The laser scanner of a transport robot looks out through a slot round the front of the body, and the slot's lower side needs a cover that keeps dirt off the parts beneath. With x across and y forward from the robot's centre and z from the floor, the slot begins at z 127 and the cover rests on frame edges at z 125.5; the scanner's head, 54 mm wide, rises through it at (0, 330) to z 159.3, and a hex key must reach three levelling screws at (±44, 352) and (0, 294). Two posts offer M4 threads at x ±230, z 139, on faces at y 214, where a wall of 1.5 mm sheet, down from the slot's roof at z 188.5, ends at z 148.5, and the shell, inside at x ±288.5 and y 408.5 with 88.5 mm corners, is lowered past it all; 200 covers a year carry no load but their own weight.

With 1.5 mm between the frame's edges and the slot, the thickness is given: 1.52 mm DC01 sheet, cut by laser, bent once and powder-coated.

The bend turns up a rear flange to z 148. It closes the lower part of the slot's back, ends 0.5 mm below the wall above, and takes the two M4 screws through 4.5 mm holes. The frame carries the rest, so two screws are enough. With the shell off, the cover is first drawn 2 mm forward, out from under the wall above, for which the hole round the scanner's head leaves room. Then it lifts over the head, which takes 34 of the 40 mm that the flange has under the slot's roof, and slides out forwards.

The outline runs 4 mm inside the shell all round, with corners of 84.5 mm, because the shell comes down past it and may lie a little off.

A 60 mm hole leaves 3 mm round the scanner's head, so that levelling it doesn't make it touch. Three 5 mm holes let the key through to the levelling screws without taking the cover off.

CAD program (CadQuery, mm):

```python
"""Slot floor."""

import cadquery as cq

T_SKIN = 1.52
CLEAR = {3: 3.4, 4: 4.5, 5: 5.5, 6: 6.6, 8: 9, 10: 11}  # clearance holes, ISO 273 medium
RIVET_NUT = (6, 1, 9, 10, 4.5)  # blind rivet nut M4: hole, head height and diameter, body length, thread length


def both(*spots):
    """Each spot and its mirror image across the centre line."""
    return [(side * x, *rest) for x, *rest in spots for side in (-1, 1)]


BODY_W, BODY_L, BODY_R = 580, 820, 90
SHELL_TOP = 220
INNER_X, INNER_Y = BODY_W / 2 - T_SKIN, BODY_L / 2 - T_SKIN
SLOT_LOW = 127
CASTER_Y = 290
SEAT_IN = 77
TUBE = 25
LONG_X = 230
UPRIGHT_Y = CASTER_Y - SEAT_IN - TUBE / 2
WALL_Y, WALL_SEAM, WALL_SCREW_Z = UPRIGHT_Y + TUBE / 2 + RIVET_NUT[1], 148, 139  # back wall of the scanner slot
LINER_Z, LINER_GAP = SLOT_LOW - T_SKIN, 4  # the shell is lowered past the slot's floor and roof
LIDAR_Y = 330
LIDAR_HEAD = (54, 39)
LEVELLERS = both((44, LIDAR_Y + 22)) + [(0, LIDAR_Y - 36)]
BEND_R = 2 * T_SKIN  # outer radius of the bend


def slot_liner():
    """A plate with a flange at the back, which fills the front of the shell."""
    sheet = (
        cq.Workplane("YZ")
        .moveTo(WALL_Y, WALL_SEAM)
        .lineTo(WALL_Y, LINER_Z + BEND_R)
        .tangentArcPoint((BEND_R, -BEND_R))
        .lineTo(INNER_Y, LINER_Z)
        .lineTo(INNER_Y, SLOT_LOW)
        .lineTo(WALL_Y + BEND_R, SLOT_LOW)
        .tangentArcPoint((-T_SKIN, T_SKIN))
        .lineTo(WALL_Y + T_SKIN, WALL_SEAM)
        .close()
        .extrude(INNER_X, both=True)
    )
    outline = (
        cq.Workplane("XY")
        .rect(2 * (INNER_X - LINER_GAP), 2 * (INNER_Y - LINER_GAP))
        .extrude(SHELL_TOP)
        .edges("|Z")
        .fillet(BODY_R - T_SKIN - LINER_GAP)
    )
    return sheet.intersect(outline)


lidar_hole = (
    cq.Workplane("XY", origin=(0, LIDAR_Y, LINER_Z))
    .circle((LIDAR_HEAD[0] + 6) / 2)
    .extrude(T_SKIN)
)
# for the key that levels the lidar
key_holes = (
    cq.Workplane("XY", origin=(0, 0, LINER_Z))
    .pushPoints(LEVELLERS)
    .circle(5 / 2)
    .extrude(T_SKIN)
)
wall_holes = (
    cq.Workplane("XZ", origin=(0, WALL_Y, 0))
    .pushPoints(both((LONG_X, WALL_SCREW_Z)))
    .circle(CLEAR[4] / 2)
    .extrude(-T_SKIN)
)

result = slot_liner().cut(lidar_hole).cut(key_holes).cut(wall_holes)
```
